- Joins a folding rotor arm to a drone's body. Datum: middle of the level pivot axis; x outward, z up.
- Body plates, 2 mm thick: faces at z = -11.5 and 23.5, ending at x = -13 and -3. M3 screws at y = ±13: below at x = -47 and -22, above at -47, -27 and -7. The lower plate also has 6 mm holes at x = -36, y = ±13.
- Body walls end at y = ±16.1.
- Arm: 6 mm pin, lugs 19.8 mm wide, round 34 mm end face 7 mm from the pivot, centred 5 mm above it. It stands 4 degrees up and folds 88 degrees down; both ends need stops.
- Catch lever, 19.8 mm wide: pin at x = -14.5, z = 12.2, with ends of 6 and 4 mm; an M3 set screw from above, at y = -13, locks the 6 mm end. Its stop faces lie at x = -25.4. A 4.8 mm spring, 16 mm long, pushes it from behind at z = 19.
- Load: 110 N up, 447 mm out.
- Rotor leads pass through the middle. Outdoors; 1,800 a year.

The load makes 110 x 0.447 = 49 N m about the pivot. I let the arm's end face bear on the tops of two ears, between z = 13.5 and 17.5. The contact centres about 15 mm up, which means 49 / 0.015 = 3.3 kN. Flats under the same ears stop the folded arm.

That force calls for 7075-T6, milled from solid. Both cheeks are profiled and reamed in one set-up, so the stops and both pin holes stay true to each other. The gap between them is then opened from above and below.

The cheeks are 6 mm thick and 20 mm apart, which leaves 0.1 mm on each side of the lugs and the lever. Two pilots of 5.9 mm, 1.8 mm high, sit in the lower plate's holes and take the pull, since screws in clearance holes would slip.

A window lightens the cheeks and leaves 5 mm chords above and below. A 9 mm boss in the middle of the upper bridge holds the spring, shut in by an M6 plug.

CAD program (build123d, mm):

```python
"""Hinge fork."""

from math import cos, radians, sin, tan
from build123d import *

M3 = 3
M3_CORE = 2.5
THREAD_DEPTH, CORE_DEPTH, POINT_ANGLE = 8, 10, 140  # blind M3 holes
LEAD_IN, EDGE_BREAK = 0.5, 0.3
GAP = 35
EAR_R = 199
HEEL_R = 189  # the bottom plate and the fork's underside end here, so that the folding arm swings under
PIVOT_R, PIVOT_H, PIVOT_D = 202, 11.5, 6
DIHEDRAL, FOLD = 4, 88
FORK_W, FORK_GAP, FORK_BACK_R, FORK_INSIDE_R = 32, 20, 150.5, 4.5
FORK_ROW, FORK_TOP_SCREWS, FORK_BOTTOM_SCREWS = 13, (155, 175, 195), (155, 180)
PILOT_R, PILOT_HOLE, PILOT_PLAY, PILOT_H = 166, 6, 0.1, 1.8  # two pilots set each fork on the bottom plate and take its pull
STOP = 7  # from the pivot to the socket's end face, and to both flats that it meets
STOP_Z, NOSE_H, NOSE_R = 13.5, 17.5, 7  # only the ears' tops bear the thrust, well above the pivot
LAND_FROM, LAND_TO, CHIN_Z = -9.5, -3, -5  # the flat under each ear that stops the folded arm
REBATE_X, REBATE_Z, REBATE_R = -14, -6, 3.5  # room for the lugs' roots beside those flats
FORK_WINDOW_R, FORK_WINDOW_L, FORK_CHORD = 168, 29, 5
BRIDGE_BACK_R, LOW_BRIDGE_BACK_R, SPRING_BOSS = 160, 172, 9
ROOT_R = 1  # at the roots of the arm's lugs
LEVER_R = 187.5
LEVER_UP = 12.5
LEVER_THROW = 20
STEM_IN = -6.5
BRIDGE_R = LEVER_R + (STEM_IN - (GAP - PIVOT_H - LEVER_UP) * sin(radians(LEVER_THROW))) / cos(radians(LEVER_THROW))
SEAT_D = 6
TIP_D = 4
ECCENTRIC = 0.3
SEAT_UP = LEVER_UP - ECCENTRIC
PLUG_D = 6
PLUG_CORE = 5
PLUG_L = 5
PLUG_THREAD = 7
SPRING_UP = GAP - PIVOT_H - SPRING_BOSS / 2
SPRING_FITTED = LEVER_R + STEM_IN - BRIDGE_BACK_R - PLUG_L
FOOT = (Align.CENTER, Align.CENTER, Align.MIN)
HEAD = (Align.CENTER, Align.CENTER, Align.MAX)


def outline(*corners):
    """A face through corners (x, y), or (x, y, radius) where one is rounded."""
    with BuildSketch() as sketch:
        Polygon(*[c[:2] for c in corners], align=None)
        for x, y, radius in [c for c in corners if len(c) > 2]:
            fillet(sketch.vertices().sort_by_distance((x, y, 0))[0], radius)
    face = sketch.sketch.face()
    return face if face.normal_at().Z > 0 else -face


def blind_thread():
    """A blind M3 hole down from z = 0: thread, core and the drill's point."""
    point = M3_CORE / 2 / tan(radians(POINT_ANGLE / 2))
    with BuildPart() as hole:
        Cylinder(M3 / 2, THREAD_DEPTH, align=HEAD)
        Cylinder(M3_CORE / 2, CORE_DEPTH, align=HEAD)
        with Locations((0, 0, -CORE_DEPTH)):
            Cone(0, M3_CORE / 2, point, align=HEAD)
    return hole.part


def stop_flat(z):
    """A point of the face that the open socket bears on."""
    return (STOP - z * sin(radians(DIHEDRAL))) / cos(radians(DIHEDRAL)), z


def fork_side():
    """The cheek seen from the side. The top of the ear's front stops the open arm, and its underside the folded one."""
    top, bottom, back, heel, front = GAP - PIVOT_H, -PIVOT_H, FORK_BACK_R - PIVOT_R, HEEL_R - PIVOT_R, EAR_R - PIVOT_R
    folded = radians(DIHEDRAL - FOLD)
    land = [(x, (STOP - x * cos(folded)) / sin(folded)) for x in (LAND_FROM, LAND_TO)]
    ear = [(stop_flat(STOP_Z)[0], CHIN_Z, NOSE_R), stop_flat(STOP_Z), (*stop_flat(NOSE_H), EDGE_BREAK)]
    return outline((back, bottom), (heel, bottom), (*land[0], FORK_INSIDE_R), land[1], *ear, (front, NOSE_H, FORK_INSIDE_R), (front, top), (back, top))


def fork_window(above):
    """The window in the cheeks, which leaves this much metal above it."""
    with BuildSketch() as window:
        with Locations((FORK_WINDOW_R - PIVOT_R, FORK_CHORD - PIVOT_H)):
            RectangleRounded(FORK_WINDOW_L, GAP - FORK_CHORD - above, FORK_INSIDE_R, align=(Align.CENTER, Align.MIN))
    return window.sketch


def front_gap():
    """The room between the cheeks before the bridges; its mouth is flared to lead the lugs in."""
    flare, inside = stop_flat(STOP_Z)[0] - ROOT_R, FORK_GAP / 2
    half = [(BRIDGE_R - PIVOT_R, inside, FORK_INSIDE_R), (flare, inside), (flare + 4, inside + 4, FORK_INSIDE_R), (flare + 12, inside + 4, FORK_INSIDE_R)]
    return outline(*half, *[(x, -y, *r) for x, y, *r in half[::-1]])


def back_gap(bridge):
    """The room between the cheeks behind a bridge."""
    with BuildSketch() as gap:
        with Locations((bridge - PIVOT_R, 0)):
            RectangleRounded(bridge - FORK_BACK_R + 2 * FORK_INSIDE_R, FORK_GAP, FORK_INSIDE_R, align=(Align.MAX, Align.CENTER))
    return gap.sketch


def ear_rebate():
    with BuildSketch() as rebate:
        with Locations((REBATE_X, 0)):
            RectangleRounded(STOP - REBATE_X + REBATE_R, FORK_GAP + 2 * ROOT_R, REBATE_R, align=(Align.MIN, Align.CENTER))
    return rebate.sketch


top, underside, lever = GAP - PIVOT_H, Plane.XY.offset(-PIVOT_H), LEVER_R - PIVOT_R
rows = lambda radii, z: [(r - PIVOT_R, side * FORK_ROW, z) for r in radii for side in (1, -1)]
with BuildPart() as fork:
    with BuildSketch(Plane.XZ):
        add(fork_side())
        add(fork_window(SPRING_BOSS), mode=Mode.SUBTRACT)
    extrude(amount=FORK_W / 2, both=True)
    with BuildSketch(Plane.XZ.offset(SPRING_BOSS / 2), Plane.XZ.offset(-FORK_W / 2)):
        add(fork_window(FORK_CHORD))
    extrude(amount=(FORK_W - SPRING_BOSS) / 2, mode=Mode.SUBTRACT)
    with BuildSketch():
        add([front_gap(), back_gap(BRIDGE_BACK_R)])
    extrude(amount=GAP, both=True, mode=Mode.SUBTRACT)
    with BuildSketch(underside):
        add(back_gap(LOW_BRIDGE_BACK_R))
    extrude(amount=FORK_CHORD, mode=Mode.SUBTRACT)
    with BuildSketch(underside):
        add(ear_rebate())
    extrude(amount=PIVOT_H + REBATE_Z, mode=Mode.SUBTRACT)
    with Locations(Plane.XZ):
        Hole(PIVOT_D / 2)
        with Locations((lever, SEAT_UP)):
            Hole(TIP_D / 2)
            Cylinder(SEAT_D / 2, FORK_W, align=FOOT, mode=Mode.SUBTRACT)
    chamfer([e for e in fork.edges().filter_by(GeomType.CIRCLE) if e.is_closed and abs(e.center().Y) > FORK_W / 2 - 1], LEAD_IN)
    with Locations(*rows([PILOT_R], -PIVOT_H)):
        Cylinder((PILOT_HOLE - PILOT_PLAY) / 2, PILOT_H, align=HEAD)
    chamfer(fork.edges().group_by(Axis.Z)[0], EDGE_BREAK)
    with Locations(*rows(FORK_TOP_SCREWS[2:], top)):
        add(blind_thread(), mode=Mode.SUBTRACT)
    with Locations(*rows(FORK_TOP_SCREWS[:2], top), *rows(FORK_BOTTOM_SCREWS, CORE_DEPTH - PIVOT_H), (lever, -FORK_ROW, top)):
        Cylinder(M3 / 2, CORE_DEPTH, align=HEAD, mode=Mode.SUBTRACT)
    with Locations(Location((BRIDGE_BACK_R - PIVOT_R, 0, SPRING_UP), (0, 90, 0))):
        Cylinder(PLUG_CORE / 2, PLUG_L + SPRING_FITTED, align=FOOT, mode=Mode.SUBTRACT)
        Cylinder(PLUG_D / 2, PLUG_THREAD, align=FOOT, mode=Mode.SUBTRACT)

result = fork.part
```
